To let a sensor read a throttle's angle, this part carries a block magnet of 8 x 5 x 2 mm, magnetised along its length, on the end of the throttle shaft. The shaft's last 3.4 mm are 7 mm across with one flat 2.5 mm from the axis, and its end face, the datum, has an M3 thread; the magnet's length must lie parallel to the flat and its outer face about 7.3 mm beyond the datum. The part turns through 82 degrees in a round pocket 13 mm across, closed 8.3 mm beyond the datum, at -30 to 120 °C with engine vibration, and 200,000 are made yearly.

Any slip between magnet and shaft becomes a false throttle angle, so both are keyed. A skirt reaches 3 mm over the shaft's end with a matching flat. At the other end an 8.15 x 5.15 mm pocket holds the magnet parallel to it.

The body is moulded in PBT-GF30, which is not magnetic and stands the heat. At 12 mm across it clears the pocket by 0.5 mm all round, and its top stays 0.5 mm below the closed end.

An M3 screw sits under the magnet. Plastic would creep under its head, so a brass bush, 5 mm across and 2.5 mm long, is moulded into the web and takes the clamping force. The 2.4 mm head ends 0.4 mm below the magnet.

Two lugs, 3 mm wide, are hot-staked 0.7 mm over the magnet's ends. They need no glue, but the screw cannot be reached afterwards.

The part in FreeCAD (millimetres):

```python
"""Rotor."""

import math

import FreeCAD as App
import Part
from FreeCAD import Vector

DRAFT = 0.6
TANG = 7
TANG_FLAT = 2.5
SHAFT_END = 30.5
TANG_X = 26.5
ROTOR = 12
ROTOR_END = 38.3
ROTOR_WEB = 2.5
BUSH = 5
MAGNET_L, MAGNET_W, MAGNET_T, MAGNET_PLAY, LUG_W, LUG_L, LUG_T = 8, 5, 2, 0.15, 3, 0.8, 0.5  # its poles are at its ends

# z = 0 bears on the shaft's end
skirt, top = TANG_X + 1 - SHAFT_END, ROTOR_END - SHAFT_END
x, y = (MAGNET_L + MAGNET_PLAY) / 2, (MAGNET_W + MAGNET_PLAY) / 2

# The body and its round pocket narrow downwards from the top
slope = math.tan(math.radians(DRAFT))
height, depth = top - skirt, top - ROTOR_WEB
rotor = Part.makeCone(ROTOR / 2 - height * slope, ROTOR / 2, height, Vector(0, 0, skirt))
pocket = Part.makeCone(6.1 / 2 - depth * slope, 6.1 / 2, depth, Vector(0, 0, ROTOR_WEB))

# Socket for the shaft's flatted tang
tang_r, flat = (TANG + 0.1) / 2, TANG_FLAT + 0.05
half_flat = math.sqrt(tang_r**2 - flat**2)
start, end = Vector(-half_flat, -flat, skirt), Vector(half_flat, -flat, skirt)
outline = Part.Wire([
    Part.Arc(start, Vector(0, tang_r, skirt), end).toShape(),
    Part.LineSegment(end, start).toShape(),
])
socket = Part.Face(outline).extrude(Vector(0, 0, -skirt))

# keys the magnet's poles to the shaft's flat
magnet = Part.makeBox(2 * x, 2 * y, LUG_T + MAGNET_T, Vector(-x, -y, top - LUG_T - MAGNET_T))

bush = Part.makeCylinder(BUSH / 2, ROTOR_WEB)  # its knurl is left off

# lugs, hot-staked over the magnet's ends
lugs = [
    Part.makeBox(LUG_L, LUG_W, LUG_T, Vector(lug_x, -LUG_W / 2, top - LUG_T))
    for lug_x in (x - LUG_L, -x)
]

result = rotor.cut(socket).cut(magnet).cut(pocket).cut(bush).multiFuse(lugs).removeSplitter()
Part.show(result)
```
